Air for the outward stroke enters an air cylinder through its rear cap, which also takes the pull of the tie rods. Its joint face, the datum, meets a 35 mm square block that has a 19.05 mm recess, 3.7 mm deep, with an 18.5 x 1.5 mm O-ring at its mouth, and a 1.6 mm pin that stands out 1.7 mm to fix which way the two face. Seen from behind with the port to the left, the pin is 11 mm left of the axis and 9 mm below it. An 11.1 mm plug on the piston comes through the block, and can reach to 0.5 mm from the joint, inside the recess. Four #8-32 tie rods on a 26 mm square come 8.6 mm past the joint, to nuts 6.35 mm across and 10 mm long that should hardly stand out behind. The port is 1/8 NPT on one side, the supply reaches 10 bar, each nut pulls with 1.2 kN, and the yearly need is 1,000.

The port sets the thickness. Its countersunk mouth is 10.5 mm wide, and a 13 mm cap with the port in the middle leaves 0.95 mm of flat face on either side, inside the broken edges. That is thin for a taper thread, so the fitting must not be overtightened.

It is milled from 35 mm square 6061-T6 bar, like the block it meets. A 19 mm pilot, 3 mm long, centres it and carries the O-ring. A 12.5 mm chamber, 11 mm deep from the joint, links the port to the cylinder and leaves a 2 mm end wall. At 10 bar that wall sees about 0.75 x 1 x (6.25 / 2)² = 7 MPa.

The nuts sink into 6.5 mm holes 9.5 mm deep, so only 0.5 mm shows. Below them 4.5 mm holes pass the threads, and 3.5 mm of metal takes the clamp. A drilled socket receives the pin.

The model, in build123d:

```python
"""Rear cap. It meets the cushion block at z = 0."""

import math
from collections import namedtuple
from build123d import *

INCH = 25.4
DOWN = (Align.CENTER, Align.CENTER, Align.MAX)
DRILL_POINT = 140  # carbide drills
Thread = namedtuple("Thread", "d pitch drill")
NPT_GAUGE_D, NPT_TAPER = 10.24, 16  # 1/8-27 NPT: major diameter at the port's face, and its taper, 1 in 16
PORT_THREAD_DEPTH = 10  # a short-projection taper tap then has its gauge plane at the face
EIGHTH_NPT = Thread(round(NPT_GAUGE_D - PORT_THREAD_DEPTH / 2 / NPT_TAPER, 1), INCH / 27, round(11 / 32 * INCH, 3))
EDGE = 0.3  # broken edges
MOUTH = 0.4  # lead-in at the mouths of holes
END_W, END_CORNER = 35, 1
CAP_H = 13
TIE_PITCH = 26
PORT_OFFSET = 6.5  # from the cushion block
CHAMBER_D, CAP_CHAMBER_DEPTH = 12.5, 11
PILOT_D = 19
PILOT_H = 3
CAP_TIE_HOLE = 4.5
NEEDLE_Y = 7
PIN_DEPTH = 6.5
PIN_OFFSET = 2
PIN_SOCKET_D, PIN_SOCKET_DEPTH = 2, 2.2
NUT_PROUD = 0.5
NUT_L = 10
NUT_HOLE = 6.5
TIES = [(x * TIE_PITCH / 2, y * TIE_PITCH / 2) for x, y in ((-1, -1), (1, -1), (1, 1), (-1, 1))]
PIN_X, PIN_Y = PIN_DEPTH - END_W / 2, NEEDLE_Y + PIN_OFFSET


def point_length(d):
    return d / 2 / math.tan(math.radians(DRILL_POINT / 2))


def drill(d, depth):
    """A blind hole with its drill point, at each of the current locations."""
    Cylinder(d / 2, depth, align=DOWN, mode=Mode.SUBTRACT)
    with Locations((0, 0, -depth)):
        Cone(0, d / 2, point_length(d), align=DOWN, mode=Mode.SUBTRACT)


def bore(d, depth, mouth=0):
    """A flat-bottomed hole, with a chamfer at its mouth."""
    Cylinder(d / 2, depth, align=DOWN, mode=Mode.SUBTRACT)
    if mouth:
        countersink(d, mouth)


def countersink(d, mouth=MOUTH):
    Cone(d / 2, d / 2 + mouth, mouth, align=DOWN, mode=Mode.SUBTRACT)


def face_at(axis, at):
    """The plane of a side face: its normal points out of the piece, and its y runs along the piece's z."""
    normal = Vector(axis)
    return Plane(origin=normal * at, x_dir=Vector(0, 0, 1).cross(normal), z_dir=normal)


def underside(z=0):
    return Plane(origin=(0, 0, z), x_dir=(1, 0, 0), z_dir=(0, 0, -1))


def rims(part, z, d):
    """The circular edges of that diameter at that height."""
    return [e for e in part.edges().filter_by(GeomType.CIRCLE)
            if abs(e.radius - d / 2) < 1e-3 and abs(e.arc_center.Z - z) < 1e-3]


def square_end(height):
    """The cap's square blank, with its edges broken."""
    with BuildPart() as blank:
        with BuildSketch():
            RectangleRounded(END_W, END_W, END_CORNER)
        extrude(amount=height)
        chamfer(blank.edges().group_by(Axis.Z)[0] + blank.edges().group_by(Axis.Z)[-1], EDGE)
    return blank.part


def port(z):
    """A 1/8-27 NPT port to ASME B1.20.1 in the -x face; its tap drill runs on into the chamber on the axis."""
    with Locations(face_at((-1, 0, 0), END_W / 2)), Locations((0, z)):
        bore(EIGHTH_NPT.drill, END_W / 2)
        bore(EIGHTH_NPT.d, PORT_THREAD_DEPTH, EDGE)


def pin_socket():
    drill(PIN_SOCKET_D, PIN_SOCKET_DEPTH)
    countersink(PIN_SOCKET_D, EDGE)


with BuildPart() as cap:
    add(square_end(CAP_H))
    Cylinder(PILOT_D / 2, PILOT_H, align=DOWN)
    chamfer(rims(cap, -PILOT_H, PILOT_D), EDGE)
    with Locations(underside(-PILOT_H)):
        bore(CHAMBER_D, PILOT_H + CAP_CHAMBER_DEPTH, EDGE)
    with Locations(underside()):
        with Locations(*TIES):
            bore(CAP_TIE_HOLE, CAP_H, EDGE)
        with Locations((PIN_X, PIN_Y)):
            pin_socket()
    with Locations((0, 0, CAP_H)), Locations(*TIES):
        bore(NUT_HOLE, NUT_L - NUT_PROUD, EDGE)
    port(PORT_OFFSET)

result = cap.part
```
